To take the play out of a probe positioner's upright roller slide, a tapered gib must push a hardened steel bar sideways by up to 0.3 mm either way from its middle setting, and hold it there. Its pocket, in millimetres from the block's top, the bar's back and the bar's rear face, has an outer wall leaning 1 in 10, from 3.4 out at 12 down to 0.85 out at 37.5 down, and is 6 deep; above 12 down it widens to 8.1 out, and between 2.9 and 8.1 out it is 9.1 deep. The step at 12 down has an M2 thread 5.5 out and 3 forward, and is a stop for an M2.5 x 10 set screw 5.5 out and 6.6 forward; both are worked from above, the rollers press outward with about 66 N, and one gib goes into each of 300 units a year.

A 1 in 10 taper turns 3 mm of slide into 0.3 mm at the bar, and one turn of the M2.5 jack screw, 0.45 mm, into 0.045 mm. That is fine enough to set a preload by hand. The gib is milled from phosphor bronze, which slides on hardened steel without seizing. It is 29.5 mm long and thins from 3.8 mm under the head to 1.15 mm at the tip, with 3 mm of pocket left below for its travel. The 3 mm thick head takes both screws: the M2 cap screw draws the gib in, and the jack screw, standing on the step, stops it and backs it out. An ear 8.8 mm high makes room for the jack beside the cap screw. As the gib slides it also shifts sideways by 0.3 mm, so the cap screw's hole is 2.7 mm, with 0.35 mm to each side.

CAD program (FreeCAD, mm):

```python
"""Z gib. A screw through its head draws it in behind the way, and locks it against the jack screw in its ear.

x runs down from the top of the head, which at the middle setting lies 5 mm below the block's top; y runs out from the bar's back, and z forward from its rear face.
"""

import FreeCAD as App
import Part
from FreeCAD import Vector

GIB_L = 29.5
GIB_T = 4.1
GIB_TAPER = 10
GIB_HEAD_T, GIB_HEAD_W, GIB_ROOT, GIB_ROOM = 3, 7.7, 1.2, (7, 8.1)
GIB_SCREW_AT = 5.5
GIB_SCREW_HOLE = 2.7
JACK_Z = 6.6
JACK_D = 2.5
GIB_EAR = (4.4, 8.8)


def about(size, middle=0):
    return middle - size / 2, middle + size / 2


WAY_H = 6


def on_taper(x):
    """A point of the gib's back, from its head."""
    return x, GIB_T - x / GIB_TAPER


GIB_SCREW = Vector(0, GIB_SCREW_AT, WAY_H / 2)
JACK_HOLE = Vector(0, GIB_SCREW_AT, JACK_Z)
GIB_OUTLINE = [(0, 0), (GIB_L, 0), on_taper(GIB_L), on_taper(GIB_HEAD_T), (GIB_HEAD_T, GIB_HEAD_W), (0, GIB_HEAD_W)]
EAR_SIDES = about(GIB_EAR[0], GIB_SCREW_AT)


def slab(x, y, z):
    """A box between two values on each axis."""
    return Part.makeBox(x[1] - x[0], y[1] - y[0], z[1] - z[0], Vector(x[0], y[0], z[0]))


def bore(place, d, depth):
    return Part.makeCylinder(d / 2, depth, place, Vector(1, 0, 0))


outline = Part.makePolygon([Vector(x, y, 0) for x, y in GIB_OUTLINE + GIB_OUTLINE[:1]])
gib = Part.Face(outline).extrude(Vector(0, 0, WAY_H))
root = Vector(*on_taper(GIB_HEAD_T), WAY_H / 2)
gib = gib.makeFillet(GIB_ROOT, [e for e in gib.Edges if e.CenterOfMass.distanceToPoint(root) < 0.001])
gib = gib.fuse(slab((0, GIB_HEAD_T), EAR_SIDES, (0, GIB_EAR[1]))).removeSplitter()
gib = gib.cut(bore(GIB_SCREW, GIB_SCREW_HOLE, GIB_ROOM[0]))
gib = gib.cut(bore(JACK_HOLE, JACK_D, GIB_ROOM[0]))

result = gib.removeSplitter()
Part.show(result)
```
